A sprung wheel arm on a mobile robot has a pad with a 17 mm hole. A fixed post through that hole must hold the spring's upper end down and carry the stops for the arm's travel. 400 a year.

Heights are from the floor plate's top face.
- Floor plate: steel, 4 mm thick, hole 16.4 mm; nothing may show underneath
- Pad at mid travel: underside at 41 mm, spring seat at 48 mm; it must be free to move 7 mm each way
- Stops: two elastic rings, 22 mm outside, 13.5 mm bore, 10 mm thick, one under and one over the pad, gripping the post
- A spring cap seats on the post's top and also backs the upper ring
- An M8 x 80 bolt holds the cap; its head bears 49 mm above the post's top
- Spring pull 350 to 550 N

The stops fix the heights. The lower ring must sit on a shoulder at 41 - 7 - 10 = 24 mm. The upper ring ends at 48 + 7 + 10 = 65 mm, so the post ends there too, and the cap lands on post and ring together.

Below the shoulder the post is 22 mm across, to back the whole ring. Above it the neck is 14 mm: the 13.5 mm rings grip it, and the pad's hole has 1.5 mm to spare all round.

Everything is round about one axis, so it is turned, from S235 because it is welded to the floor. A 16 mm spigot, 3.5 mm long, centres it in the hole and stays within the plate's thickness.

The bolt reaches 80 - 49 = 31 mm into the post. The M8 thread takes up the top 20 mm; below it the bore opens to 9 mm, so the bolt's end runs free.

CAD program (CadQuery, mm):

```python
"""Spring post."""

import cadquery as cq

CLEARANCE = 25
PLATE_T = 4
FLOOR_Z = CLEARANCE + PLATE_T
TENON_L = 3.5
WHEEL_D = 150
AXLE_Z = WHEEL_D / 2
ROCKER_T = 10
SEAT_DEPTH = 3
SEAT_Z = AXLE_Z + ROCKER_T / 2 - SEAT_DEPTH
BUMP_L = 10
BUMP_GAP = 7
BUMP_Z = (AXLE_Z - ROCKER_T / 2 - BUMP_GAP - BUMP_L, SEAT_Z + BUMP_GAP)
ANCHOR_D, ANCHOR_SPIGOT, ANCHOR_NECK, ANCHOR_THREAD = 22, 16, 14, 20  # the spring post
ANCHOR_H = BUMP_Z[1] + BUMP_L - FLOOR_Z
CLEAR = {3: 3.4, 4: 4.5, 5: 5.5, 6: 6.6, 8: 9}  # ISO 273, medium


def half_section(points):
    """A profile of (radius, z) points, to be revolved about z."""
    return cq.Workplane("XZ").polyline(points).close()


ANCHOR_FOOT = [(ANCHOR_SPIGOT / 2 - 0.5, -TENON_L), (ANCHOR_SPIGOT / 2, 0.5 - TENON_L), (ANCHOR_SPIGOT / 2, 0), (ANCHOR_D / 2, 0)]
ANCHOR_TOP = [(ANCHOR_NECK / 2 - 1, ANCHOR_H), (ANCHOR_NECK / 2, ANCHOR_H - 1), (ANCHOR_NECK / 2, BUMP_Z[0] - FLOOR_Z), (ANCHOR_D / 2, BUMP_Z[0] - FLOOR_Z)]

post = (
    half_section([(0, -TENON_L), *ANCHOR_FOOT, *reversed(ANCHOR_TOP), (0, ANCHOR_H)])
    .revolve(360, (0, 0), (0, 1))
    .faces(">Z")
    .workplane()
    .hole(8)  # M8
    .faces("<Z")
    .workplane()
    .hole(CLEAR[8], TENON_L + ANCHOR_H - ANCHOR_THREAD)
)

result = post
```
